At the front of a small vehicle's body, two openings of 68 × 22 mm, centred 46 mm to either side of the middle, must be covered against splashes by one part that also carries four panel lamps. The wall behind offers M3 threads at 0 and ±90 mm across and ±13.5 mm up from that middle, and is 200 mm wide and 56 mm high; the lamps are two with M8 threads, 13 mm bezels and nuts 10 mm across flats, and two with M6 threads, 8.5 mm bezels and nuts 8 mm across flats, and their threads reach 10 mm back through the openings. Forty a year are wanted, and the lamps weigh only a few grams each.

With almost no load, the job is covering and sealing. A flat 2 mm plate of aluminium 5052-H32, cut by laser and anodised, is enough.

It measures 194 × 40 mm. That laps the openings by 9 mm above and below and 17 mm at the ends, which gives a film of sealant room to work. Six 3.4 mm holes match the threads in the wall.

The lamps must sit where their nuts fall inside the openings. The larger pair goes 48 mm from the middle and 3 mm up. Their nuts reach 5.8 mm from centre to corner, so they end 8.8 mm above the middle, inside the opening's 11 mm. The smaller pair sits at 27.5 mm, 1 mm down. The two bezels on each side are then about 10 mm apart. Lamp holes are 0.2 mm over the thread.

The part in build123d (millimetres):

```python
"""Front plate."""

from build123d import *

SHEET = 2  # the plate's thickness
SCREW_Y = 90
END_SCREWS = [-SCREW_Y, 0, SCREW_Y]
PANEL = (194, 40)
PANEL_PITCH = 27
PANEL_HOLES = [(y, s * PANEL_PITCH / 2) for y in END_SCREWS for s in (-1, 1)]
HEADLAMPS = [(-48, 3), (48, 3)]
HEADLAMP = (8, 13, 5)  # thread, bezel, height
PILOT_LAMPS = [(-27.5, -1), (27.5, -1)]
PILOT_LAMP = (6, 8.5, 4)
CLEAR = {3: 3.4, 4: 4.5}


def pierced(length, width, corner, t, *holes):
    """A flat plate with rounded corners and groups of holes: (diameter, places)."""
    with BuildPart() as plate:
        with BuildSketch():
            RectangleRounded(length, width, corner)
            for d, places in holes:
                with Locations(*places):
                    Circle(d / 2, mode=Mode.SUBTRACT)
        extrude(amount=t)
    return plate.part


result = pierced(*PANEL, 3, SHEET, (CLEAR[3], PANEL_HOLES), (HEADLAMP[0] + 0.2, HEADLAMPS), (PILOT_LAMP[0] + 0.2, PILOT_LAMPS))
```
